A drone's right fin stands 210.5 mm high between a boom and the tailplane that it carries, with a section 11.6 mm thick and a chord of 101 mm at the foot and 95 mm at the top, its trailing edge 82 mm behind a 6 mm upright carbon spar. Measured from the spar's axis and the foot, the rudder swings 25° each way on two 2 mm pins, 51 mm behind, from 4 to 198.5 mm up; its servo, 23.5 by 17 by 8 mm, has its output 30 mm ahead of that hinge and 100.5 mm up, under an inboard cover of 28 by 34 by 0.8 mm; and at the top two M2.5 screws come down 13 and 45 mm behind, with a connector of 7.6 by 5 by 7 mm between them, 29 mm behind. The spar ends 207.5 mm up, four 1.7 mm screws hold the cover, and the leads of servo and connector come up from the boom 29 mm behind the spar. Side air loads reach 8 N, and we build ten aircraft a year.

Resin printing makes the hollow fin, its servo pocket and its hinge line in one go, with no mould for ten a year. It is built standing on its foot, so that it drains and the skin stays free of supports. The tail above the rudder juts 36 mm back over the rudder's gap, and needs supports on its underside.

The spar takes the bending. With 8 N at half height the foot sees 0.84 N m, and the tube, 5.9 mm outside and 4 mm inside, about 53 MPa. The skin can therefore be 0.7 mm thick, tied to the spar by a 3 mm web and held in shape by ribs 51.5 and 161.5 mm up.

The top 7 mm is solid. It holds two brass inserts for the tailplane's screws and the connector between them.

Behind, a round cove leaves 0.4 mm around the rudder's nose. The servo lies flat in a pocket with 0.25 mm of play, and its cover sits in a recess on the inboard face. Slots in the ribs let the leads climb inside.

The model, in FreeCAD:

```python
"""Right fin, lying on its side: x points forward, with the spar's axis at -465; y points up, with the foot at 258.5; -z is inboard."""

import math
import FreeCAD as App
import Part
from FreeCAD import Vector

BOND = 0.1  # bond line
LEAD_IN = 0.3
RIB = 1  # printed ribs
DOWEL_D = 2
TRAILING_EDGE = 1
WING_TIP = 900
SPAR_WEB = 3
BOOM_Z = 240
TAIL_Z = 475
TAIL_WALL = 0.7
FIN_ROOT, FIN_TOP = BOOM_Z + 18.5, TAIL_Z - 6
FIN_NOSE, FIN_TOP_NOSE, FIN_TAIL, FIN_THICK = -446, -452, -547, 11.6
TAIL_SPAR_D = 6
FIN_SPAR_X = -465
FIN_SPAR_Z = (BOOM_Z - 12, FIN_TOP - 3)
FIN_RIBS = (310, 420)
TAIL_DUCT_X = -486
TAIL_DUCT_W = 32
TAIL_PLUG = (7.6, 5)
TAIL_SCREWS = (-478, -510)
TAIL_LEAD_X = -494
RUDDER_SPAN, RUDDER_X, RUDDER_HORN = (262.5, 457), -516, 359
FLAP_GAP, COVE_LIP, HINGE_PIN_IN, HINGE_PIN_L = 0.4, 2.2, 8, 12
SERVO_X, SERVO_L, SERVO_H, SERVO_T, SERVO_NOSE, SERVO_Y = 30, 23.5, 17, 8, 6, 2.5
SERVO_LEAD_Y = 11
SERVO_PLAY = 0.25
SERVO_BACK = SERVO_X + SERVO_NOSE - SERVO_L  # the end that its lead leaves
COVER = (28, 34, 0.8)
COVER_AT = (24.25, 8.5)
COVER_SCREW_EDGE = 3
INSERT_L = {2: 3, 2.5: 4, 3: 4}
LEFT = Vector(0, 1, 0)


def block(x, y, z):
    """A box over three ranges; a single number stands for that much to each side."""
    spans = [(-s, s) if isinstance(s, (int, float)) else s for s in (x, y, z)]
    return Part.makeBox(*[b - a for a, b in spans], Vector(*[a for a, b in spans]))


def rod(a, b, d):
    """A cylinder from point a to point b."""
    way = Vector(*b) - Vector(*a)
    return Part.makeCylinder(d / 2, way.Length, Vector(*a), way)


def posts(places, d, z0, z1):
    """Upright bosses or holes."""
    return [rod((x, y, z0), (x, y, z1), d) for x, y in places]


def lead_in(point, way, d, size=LEAD_IN):
    """The chamfer at the mouth of a bore that runs from that point along that way."""
    return Part.makeCone(d / 2 + size, d / 2 - size, 2 * size, point, way)


def insert_holes(places, d, top):
    """Seats for brass inserts, with room under them for the screw's tip. Epoxy fills their knurl: cured resin doesn't melt."""
    holes = []
    for x in places:
        holes.append(rod((x, top + 1, 0), (x, top - INSERT_L[d], 0), d + 1.1))
        holes.append(rod((x, top, 0), (x, top - INSERT_L[d] - 1.5, 0), d + 0.3))
    return holes


def square(x, y):
    return [(i * x, j * y) for i in (1, -1) for j in (1, -1)]


def cut_all(shape, tools):
    for tool in tools:
        shape = shape.cut(tool)
    return shape


def spline(points):
    curve = Part.BSplineCurve()
    curve.interpolate(Points=points, Parameters=[float(k) for k in range(len(points))])
    return curve.toShape()


class Foil:
    """A section across y: symmetrical, with the NACA four-digit -64 thickness, which leaves room for a servo."""

    def __init__(self, y, nose, chord, thick):
        self.y = y
        self.nose = nose
        self.chord = chord
        self.thick = thick

    def half(self, x):
        f = min(max((self.nose - x) / self.chord, 0), 1)
        front = 2.969 * math.sqrt(f) - 2.469 * f + 1.754 * f ** 2 - 2.669 * f ** 3
        rear = 3.333 * (1 - f) - 2.778 * (1 - f) ** 2
        return self.thick / 2 * (front if f < 0.4 else rear) + TRAILING_EDGE / 2 * max((f - 0.4) / 0.6, 0) ** 2

    def point(self, x, side, wall=0):
        """On the upper (1) or lower (-1) skin, wall inside it."""
        inset = wall * math.hypot(1, self.half(x - 0.5) - self.half(x + 0.5))
        return Vector(x, self.y, side * (self.half(x) - inset))

    def skin(self, x0, x1, side, wall=0):
        steps = [(k / 10) ** 1.5 for k in range(11)]
        return [self.point(x0 + (x1 - x0) * s, side, wall) for s in steps]

    def outline(self):
        points = [self.point(self.nose - self.chord * (k / 9) ** 2, 1 if k < 0 else -1) for k in range(-9, 10)]
        return Part.Wire([spline(points), Part.makeLine(points[-1], points[0])])

    def room(self, wall, rear):
        ends = self.nose - 2.5, rear
        top, bottom = self.skin(*ends, 1, wall), self.skin(*ends, -1, wall)
        return Part.Wire([
            spline(top),
            Part.makeLine(top[-1], bottom[-1]),
            spline(bottom),
            Part.makeLine(bottom[0], top[0]),
        ])

    def cove(self, hinge):
        """The room that a flap needs in the fixed part."""
        r, at = self.half(hinge) + FLAP_GAP, Vector(hinge, self.y, 0)
        lip = math.sqrt(r * r - COVE_LIP ** 2)
        corners = [at + Vector(x, 0, z) for x, z in ((COVE_LIP, lip), (COVE_LIP, 15), (-45, 15), (-45, -15), (COVE_LIP, -15), (COVE_LIP, -lip))]
        arc = Part.Arc(corners[-1], at + Vector(r, 0, 0), corners[0]).toShape()
        return Part.Wire(Part.makePolygon(corners).Edges + [arc])


def fin_foil(y):
    """A fin lies on its side: its y is the height above the floor."""
    nose = FIN_NOSE + (FIN_TOP_NOSE - FIN_NOSE) * (y - FIN_ROOT) / (FIN_TOP - FIN_ROOT)
    return Foil(y, nose, nose - FIN_TAIL, FIN_THICK)


def frame():
    """On the hinge at the horn: y along the hinge, x toward the servo, whose cover lies at -z, 0.2 under the skin at its middle and 0.4 proud at its front edge."""
    origin = Vector(RUDDER_X, RUDDER_HORN, 0)
    ahead = fin_foil(RUDDER_HORN).point(RUDDER_X + COVER_AT[0], -1) + Vector(0, 0, SERVO_T / 2 + COVER[2] + 0.2) - origin
    return App.Placement(origin, App.Rotation(Vector(1, 0, 0), ahead))


COVER_SCREWS = [(COVER_AT[0] + x, COVER_AT[1] + y) for x, y in square(COVER[0] / 2 - COVER_SCREW_EDGE, COVER[1] / 2 - COVER_SCREW_EDGE)]


def duct(y0, y1, x, w, h):
    """A slot along y, w wide and h high."""
    r, c = h / 2, w / 2 - h / 2
    a, b = Vector(x - c, y0, r), Vector(x + c, y0, r)
    d, e = Vector(x + c, y0, -r), Vector(x - c, y0, -r)
    slot = Part.Wire([
        Part.makeLine(a, b),
        Part.Arc(b, Vector(x + w / 2, y0, 0), d).toShape(),
        Part.makeLine(d, e),
        Part.Arc(e, Vector(x - w / 2, y0, 0), a).toShape(),
    ])
    return Part.Face(slot).extrude(Vector(0, y1 - y0, 0))


def span_rib(y, duct_x, duct_w, duct_h, t=RIB):
    """A rib with its cable way, to be left standing in a room."""
    rib = block((duct_x - 100, duct_x + 100), (y, y + t), 25)
    return rib.cut(duct(y - t, y + 2 * t, duct_x, duct_w, duct_h))


def fixed_room(y0, y1, spar_x):
    """The room ahead of a control surface's cove, less the spar's web and the servo's seat."""
    sections = []
    for y in (y0, y1):
        foil = fin_foil(y)
        sections.append(foil.room(TAIL_WALL, RUDDER_X + foil.half(RUDDER_X) + FLAP_GAP + 1))
    room = Part.makeLoft(sections, True, True)
    room = room.cut(block((spar_x - SPAR_WEB / 2, spar_x + SPAR_WEB / 2), WING_TIP, 20))
    seat = [
        block(COVER[0] / 2 + 1, COVER[1] / 2 + 1, (-20, -SERVO_T / 2 + 1)).translated(Vector(*COVER_AT, 0)),
        block((SERVO_BACK - 1.3, SERVO_X + SERVO_NOSE + 1.3), (SERVO_Y - 1.3, SERVO_Y + SERVO_H + 1.3), 20),
    ]
    seat += posts(COVER_SCREWS, 4.6, -20, 20)
    at = frame().toMatrix()
    return cut_all(room, [s.transformed(at) for s in seat])


def surface_cuts():
    """Cove, holes for the hinge pins, and the servo's pocket under its cover."""
    y0, y1 = RUDDER_SPAN
    cuts = [Part.makeLoft([fin_foil(y).cove(RUDDER_X) for y in (y0 - FLAP_GAP, y1 + FLAP_GAP)], True, True)]
    for y, s in ((y0, 1), (y1, -1)):
        start = y - s * (HINGE_PIN_L - HINGE_PIN_IN)
        cuts.append(rod((RUDDER_X, start - s * 35, 0), (RUDDER_X, start + s * HINGE_PIN_L, 0), DOWEL_D + BOND))
    front, deep = SERVO_X + SERVO_NOSE + SERVO_PLAY, SERVO_T / 2 + SERVO_PLAY
    pocket = [
        block(COVER[0] / 2 + 0.25, COVER[1] / 2 + 0.25, (-12, -SERVO_T / 2)).translated(Vector(*COVER_AT, 0)),
        block((SERVO_BACK - SERVO_PLAY, front), (SERVO_Y - SERVO_PLAY, SERVO_Y + SERVO_H + SERVO_PLAY), deep),
        block((SERVO_X - SERVO_NOSE, front), (-2.5, SERVO_Y), deep),
        rod((SERVO_BACK - 4, SERVO_LEAD_Y, 0), (SERVO_BACK, SERVO_LEAD_Y, 0), 4.5),
    ]
    pocket += posts(COVER_SCREWS, 1.4, -SERVO_T / 2 - 1, 2.2)
    at = frame().toMatrix()
    return cuts + [s.transformed(at) for s in pocket]


def make_right_fin():
    room = fixed_room(FIN_ROOT + 1.5, FIN_TOP - 7, FIN_SPAR_X)
    room = cut_all(room, [span_rib(y, TAIL_DUCT_X, TAIL_DUCT_W, 5) for y in FIN_RIBS])
    fin = Part.makeLoft([fin_foil(y).outline() for y in (FIN_ROOT, FIN_TOP)], True, True)
    fin = fin.cut(room)
    fin = cut_all(fin, surface_cuts())
    fin = cut_all(fin, [
        rod((FIN_SPAR_X, 0, 0), (FIN_SPAR_X, FIN_SPAR_Z[1] + 0.5, 0), TAIL_SPAR_D + BOND),
        lead_in(Vector(FIN_SPAR_X, FIN_ROOT, 0), LEFT, TAIL_SPAR_D + BOND),
        duct(FIN_ROOT, FIN_ROOT + 3, TAIL_LEAD_X, 10, 5.5),
        block(TAIL_PLUG[0] / 2 + BOND, (-9, 0), TAIL_PLUG[1] / 2 + BOND).translated(Vector(TAIL_LEAD_X, FIN_TOP, 0)),
    ])
    fin = cut_all(fin, insert_holes(TAIL_SCREWS, 2.5, FIN_TOP))
    return fin.removeSplitter()


result = make_right_fin()
Part.show(result)
```
